- Four of these hold a drone's roof above its deck, with the battery lying between them.
- Datum: centre of the foot, on the deck's top face. Y points away from the craft's middle.
- Deck below: 3 mm thick, with a 3.2 mm screw hole at Y +6.5 and a 4.3 mm hole at Y −6.5.
- Roof plate above: 2 mm thick, its underside 61 mm over the deck, with the same two holes.
- The battery's flank passes 17 mm from the centre on one side in X.
- Load: a roof of about 0.15 kg in a 3 g landing, 1.1 N each, plus knocks from hands changing the battery.
- The roof is taken off for service, so its screws are used repeatedly.
- 40 a year.

At 1.1 N the column is hardly loaded. Its size follows from the two holes at each end and from rough hands.

I print it in PA12, lying on its flank, so the layers run from deck to roof and a sideways knock doesn't peel them apart. The block is 10 × 25 × 61 mm. Its 5 mm half-width leaves 12 mm to the battery.

Each end has one screw and one 4 mm peg, so a single screw holds the pillar and the peg stops it turning. The pegs are 2.7 and 1.7 mm long, 0.3 mm less than the sheets they enter, so they never stand proud.

The screws go into heat-set M3 inserts, which survive repeated removal where threads in nylon would wear. Their holes are 7 mm deep.

Between the ends both flanks are sunk by 4 mm to a 2 mm web. The pockets start 9 mm from each end, which leaves 2 mm of solid behind the insert holes.

CAD program (build123d, mm):

```python
"""Pillar. Screw and peg at each end; the screws lie toward +y."""

from build123d import *

THICK, THIN = 3, 2  # the two plate gauges
M3_INSERT = 4
INSERT_HOLE_L = 7
LEAD_IN = 0.4
PILLAR_H = 61
PILLAR_W = 10
PILLAR_L = 25
PILLAR_PITCH, PEG_D, PILLAR_WEB, PILLAR_POCKET = 13, 4, 2, (19, 43)  # screw outboard, peg inboard
UP, DOWN = (0, 0, 1), (0, 0, -1)
BASE = (Align.CENTER, Align.CENTER, Align.MIN)


def at(x, y, z, way=UP):
    """A place whose own z points the given way: a screw's head, a hole's mouth."""
    return Plane((x, y, z), z_dir=way).location


with BuildPart() as pillar:
    Box(PILLAR_W, PILLAR_L, PILLAR_H, align=BASE)
    fillet(pillar.edges().filter_by(Axis.Z), 1)
    with BuildSketch(Plane.YZ.offset(PILLAR_W / 2), Plane.YZ.offset(-PILLAR_WEB / 2)):  # both flanks are sunk to a web
        with Locations((0, PILLAR_H / 2)):
            RectangleRounded(*PILLAR_POCKET, 2)
    extrude(amount=(PILLAR_WEB - PILLAR_W) / 2, mode=Mode.SUBTRACT)
    for z, way, peg in ((0, DOWN, THICK), (PILLAR_H, UP, THIN)):
        with Locations(at(0, PILLAR_PITCH / 2, z, way)):
            Hole(M3_INSERT / 2, INSERT_HOLE_L)
        with Locations(at(0, -PILLAR_PITCH / 2, z, way)):
            Cylinder(PEG_D / 2, peg - 0.3, align=BASE)
    chamfer(pillar.edges().group_by(Axis.Z)[0] + pillar.edges().group_by(Axis.Z)[-1], LEAD_IN)

result = pillar.part
```
